A washable air filter, 610 wide, 490 high, 10 thick and 0.62 kg, stands against the flat outer lip of a steel inlet box on an outdoor unit, and must lift out upward by hand without tools. One and the same rail, 6,000 a year, is to hold it along the bottom and along both upright sides, in rain and dust from -30 to +55 °C. Measured from the filter's edge, the box lip offers 22.5 mm outward for attaching the rail, the filter's solid rim reaches 15 mm inward before its mesh begins, and rails at neighbouring edges must not touch.

Three equal rails have to form a pocket that is open at the top. Each is a plain Z section, laser cut from 1.5 galvanised steel and folded twice. At 6,000 a year it needs no die of its own. Hands pass its edges whenever the filter is lifted, and square ones could cut them. So all cut edges of the flat blank are brushed to a radius of 0.3 before it is folded, which also helps the powder to cover them. Brushing alone would leave the front lip's two free corners pointed, so the laser rounds them to 3.

The 22 foot lies on the box lip and is spot welded there while both are bare, since powder would keep the current out. Box and rails are then powder coated together against the rain. The model still lacks the welds and the powder, and its cut edges are drawn square. The web sets the pocket's depth at 10.5, so the 10 thick filter slides with 0.5 of play. The front lip reaches 15 inward: it holds the filter by its solid rim and covers no mesh.

The length of 450 suits all three places. On the upright sides the rail starts 20 above the filter's lower edge. Along the bottom it stops 80 short of each corner, so the rails don't touch, and still carries the filter's 6 N (0.62 x 9.81) over most of its width.

CAD program (build123d, mm):

```python
"""Filter rail. Three of them, spot welded on the filter box, make a pocket from which the filter is lifted by hand."""

import math
from build123d import *

T = 1.5  # brush the blank's cut edges to 0.3 before folding; they are drawn square
TAB = 22  # spot-weld flange
FILTER_T = 10
FILTER_RIM = 15
FILTER_PLAY = 0.5
FILTER_RAIL = 450
CORNER = 3  # of the front lip, where hands pass


def at_z(z):
    return Plane.XY.offset(z)


def bent_line(points, radii):
    """Straights through the points, with an arc at each corner."""
    points = [Vector(p) for p in points]
    edges, last = [], points[0]
    for a, b, c, r in zip(points, points[1:], points[2:], radii):
        back, on = (a - b).normalized(), (c - b).normalized()
        half = math.radians(back.get_angle(on)) / 2
        start, end = b + back * (r / math.tan(half)), b + on * (r / math.tan(half))
        crown = b + (back + on).normalized() * (r / math.sin(half) - r)
        edges += [Edge.make_line(last, start), Edge.make_three_point_arc(start, crown, end)]
        last = end
    return [*edges, Edge.make_line(last, points[-1])]


def folded(plane, points, t=T, radius=None):
    """Section of a folded sheet: the points follow one face, and the metal lies to their left."""
    radius = radius or t
    near = [Vector(p) for p in points]
    ways = [(b - a).normalized() for a, b in zip(near, near[1:])]
    lefts = [Vector(-w.Y, w.X) for w in (ways[0], *ways, ways[-1])]
    far = [p + (a + b) * (t / (1 + a.dot(b))) for p, a, b in zip(near, lefts, lefts[1:])]
    outside = [a.cross(b).Z > 0 for a, b in zip(ways, ways[1:])]
    edges = bent_line(near, [radius + t * o for o in outside]) + bent_line(far, [radius + t * (not o) for o in outside])
    with BuildSketch(plane) as section:
        make_face([*edges, Edge.make_line(near[0], far[0]), Edge.make_line(near[-1], far[-1])])
    return section.sketch


depth = FILTER_T + FILTER_PLAY
with BuildPart() as rail:
    extrude(folded(at_z(0), [(-FILTER_RIM, depth), (0, depth), (0, 0), (TAB, 0)]), FILTER_RAIL / 2, both=True)
    fillet(rail.edges().filter_by(Axis.Y).group_by(Axis.X)[0], CORNER)

result = rail.part
```
